- Drives one rubber track of an underwater robot, and passes power on to a brush.
- Datum: the axle line, at a plane 1 mm inboard of the track's inner edge; sizes run outboard.
- Bearings: 20 x 32 x 7 from 2 to 9 mm, 15 x 28 x 7 from 29 to 36 mm. Allow 0.3 mm of end play. A hub screw holds a fixed cap on the axle's end, 36 mm across, its rim from 37.2 mm outward.
- Two gears, driving and driven, each with 13 teeth, module 2, 20 degrees, profile shift 0.3. Their axes lie 41 mm from the axle on opposite sides, their teeth from 3 to 27 mm. The driving gear's screw head, 8 mm across, stands out to 31.1 mm.
- Track: 40 mm wide, 3 mm band. Inner ribs 2.5 high, 4.2 wide at the root and 2.2 at the tip, at 9.86 pitch, from 1 to 30.5 mm.
- The driving gear turns at 106 rpm with 0.9 N m, 2 N m at peak. The track must run at 10 m/min or more.
- Wheel load up to 100 N. Chlorinated water, no lubrication.
- Need: 60,000 a year.

Two 13-tooth gears at 41 mm from the axle, on opposite sides, fit inside one internal ring: 41 = 2 x (54 - 13) / 2, so it has 54 teeth. The wheel turns at 106 x 13/54 = 25.5 rpm. With 44 grooves at the track's pitch it moves 434 mm a turn, or 11 m/min.

Acetal runs wet without grease. At 2 N m the tooth force is 154 N. The ring's teeth start at 4 mm, so 23 mm of them mesh, and 154 / (23 x 2 x 0.3) = 11 MPa is modest.

Gear ring and track rim are separate walls with a gap of about 3 mm between them. One thick ring would sink and distort the teeth. The ten raised spokes are cored from behind for the same reason.

A 9 mm flange shuts the outer ends of the grooves, 0.5 mm from the track's ribs, and so keeps the track from wandering outward. All teeth and grooves are open to the inboard side, so one core forms them without slides.

The model, in CadQuery:

```python
"""Front wheel."""

import math
import cadquery as cq

WALL = 3
DRAFT = 1
RIB_DRAFT = 0.6
FRONT_R = 67.5
FRONT_DISH = 53.5
FRONT_GROOVES = 44
SPOKES = 10
WHEEL_W = 40
FLANGE_W = 9
INNER_BEARING, OUTER_BEARING, BEARING_W = (20, 32), (15, 28), 7  # ISO 15 series 6804 and 6902
INNER_SEAT, OUTER_SEAT, END_PLAY = 2, 29, 0.3  # the play keeps the hub screw's load off the balls
TRACK_RIB = 2.5
MODULE, SHIFT, PRESSURE_ANGLE = 2, 0.3, 20
RING_TEETH = 54
TOOTH_STOCK = 0.125


def taper(height, draft=DRAFT):
    return abs(height) * math.tan(math.radians(draft))


def polar(radius, angle):
    return radius * math.cos(math.radians(angle)), radius * math.sin(math.radians(angle))


def drawn(sketch, z0, z1, draft=DRAFT, grow=0):
    """An extrusion of sketch(offset) from z0 to z1 that narrows by the draft on its way; a negative draft widens it."""
    start = sketch(grow).moved(cq.Location(cq.Vector(0, 0, z0)))
    end = sketch(grow - taper(z1 - z0, draft)).moved(cq.Location(cq.Vector(0, 0, z1)))
    wires = [start, end] if z0 < z1 else [end, start]
    return cq.Workplane(obj=cq.Solid.makeLoft(wires, True))


def boss(d, z0, z1, draft=RIB_DRAFT):
    """A round boss or core pin, d across at z0, narrowing toward z1."""
    direction = cq.Vector(0, 0, math.copysign(1, z1 - z0))
    return cq.Workplane(obj=cq.Solid.makeCone(d / 2, d / 2 - taper(z1 - z0, draft), abs(z1 - z0), cq.Vector(0, 0, z0), direction))


def turned(profile):
    """A profile of (radius, z) revolved about z."""
    return cq.Workplane("XZ").polyline(profile).close().revolve(360, (0, 0, 0), (0, 1, 0))


def round_about(shape, count):
    return shape.newObject([shape.val().rotate(cq.Vector(0, 0, 0), cq.Vector(0, 0, 1), k * 360 / count) for k in range(count)])


def gear(teeth, root, tip, backlash, grow=0):
    """An involute gear's outline, with a tooth on +x."""
    angle = math.radians(PRESSURE_ANGLE)
    base = MODULE * teeth / 2 * math.cos(angle)

    def involute(a):
        return math.tan(a) - a

    def half(r):
        return math.degrees((math.pi / 2 + 2 * SHIFT * math.tan(angle)) / teeth + involute(angle) - involute(math.acos(min(base / r, 1))) + (grow - backlash) / base)

    radii = [root + grow + (tip - root) * k / 4 for k in range(5)]
    step = 360 / teeth
    line = cq.Workplane("XY").moveTo(*polar(radii[0], -half(radii[0])))
    for at in (k * step for k in range(teeth)):
        rising = [polar(r, at - half(r)) for r in radii]
        falling = [polar(r, at + half(r)) for r in radii[::-1]]
        line = (
            line.spline(rising[1:], includeCurrent=True)
            .threePointArc(polar(radii[-1], at), falling[0])
            .spline(falling[1:], includeCurrent=True)
            .threePointArc(polar(radii[0], at + step / 2), polar(radii[0], at + step - half(radii[0])))
        )
    return line.close().val()


def tread(radius, grooves, grow):
    """The rim's outline, with a groove for the track's rib on +x."""
    step, tip, root = 360 / grooves, radius - 0.1 + grow, radius - TRACK_RIB - 0.3 + grow
    mouth, floor = math.degrees((2.8 - grow) / tip), math.degrees((1.7 - grow) / root)
    line = cq.Workplane("XY").moveTo(*polar(tip, -mouth))
    for at in (k * step for k in range(grooves)):
        line = (
            line.lineTo(*polar(root, at - floor))
            .lineTo(*polar(root, at + floor))
            .lineTo(*polar(tip, at + mouth))
            .threePointArc(polar(tip, at + step / 2), polar(tip, at + step - mouth))
        )
    return line.close().val()


radius = FRONT_R
dish = FRONT_DISH
grooves = FRONT_GROOVES
spoke_w = 13

flange, web_z, floor, rim = WHEEL_W - FLANGE_W, WHEEL_W - 8, WHEEL_W - 5, radius - 4.8
inner, outer, hub_top = INNER_BEARING[1] / 2 - 0.02, OUTER_BEARING[1] / 2 - 0.02, OUTER_SEAT + BEARING_W
back, shoulder = 59.4, OUTER_SEAT - END_PLAY

wheel = (
    turned([(0, web_z), (back, web_z), (back + 0.1, WHEEL_W - WALL), (rim - 0.4, WHEEL_W - WALL), (rim - 0.3, flange), (radius, flange),
            (radius - 0.15, WHEEL_W), (dish + 0.6, WHEEL_W), (dish, floor), (17.3, floor), (17, hub_top), (0, hub_top)])
    .faces(">Z").edges(cq.selectors.RadiusNthSelector(-1)).fillet(1)
    .union(boss(37.4, web_z + 1, 1))
)

spoke = (
    cq.Workplane("XY", origin=(0, 0, floor - 0.5))
    .polyline([(19, -2.6), (dish + 1, -spoke_w / 2), (dish + 1, spoke_w / 2), (19, 2.6)]).close()
    .extrude(3.5, taper=8)
)
wheel = wheel.union(round_about(spoke, SPOKES))

pocket = (
    cq.Workplane("XY", origin=(0, 0, web_z))
    .polyline([(21, -1), (dish - 2, 2.4 - spoke_w / 2), (dish - 2, spoke_w / 2 - 2.4), (21, 1)]).close()
    .extrude(floor - 0.2 - web_z, taper=5)
)
wheel = wheel.cut(round_about(pocket, SPOKES))

wheel = wheel.cut(
    turned([(0, 0), (inner + 1.5, 0), (inner, 1.5), (inner, INNER_SEAT + BEARING_W), (14.9, INNER_SEAT + BEARING_W), (14.6, shoulder - 2.7), (13.1, shoulder - 2.7),
            (13.1, shoulder), (outer, shoulder), (outer, hub_top - 0.5), (outer + 0.5, hub_top), (0, hub_top)])
)

toothed_rim = drawn(lambda grow: tread(radius, grooves, grow), flange, 0, RIB_DRAFT).cut(boss(2 * rim - 0.6, flange, 0, -RIB_DRAFT))


def gaps(grow):
    return gear(RING_TEETH, 52.9, 57.1, -0.05, grow)


ring_gear = boss(2 * back, web_z, 4).cut(drawn(gaps, web_z, 3, -RIB_DRAFT, -TOOTH_STOCK))
wheel = wheel.union(toothed_rim).union(ring_gear)
# the gaps run on under the flange, for even walls
wheel = wheel.cut(drawn(gaps, web_z, WHEEL_W - WALL, DRAFT, -TOOTH_STOCK).cut(boss(2 * dish + 3.4, web_z, WHEEL_W, -DRAFT)))

result = wheel
```
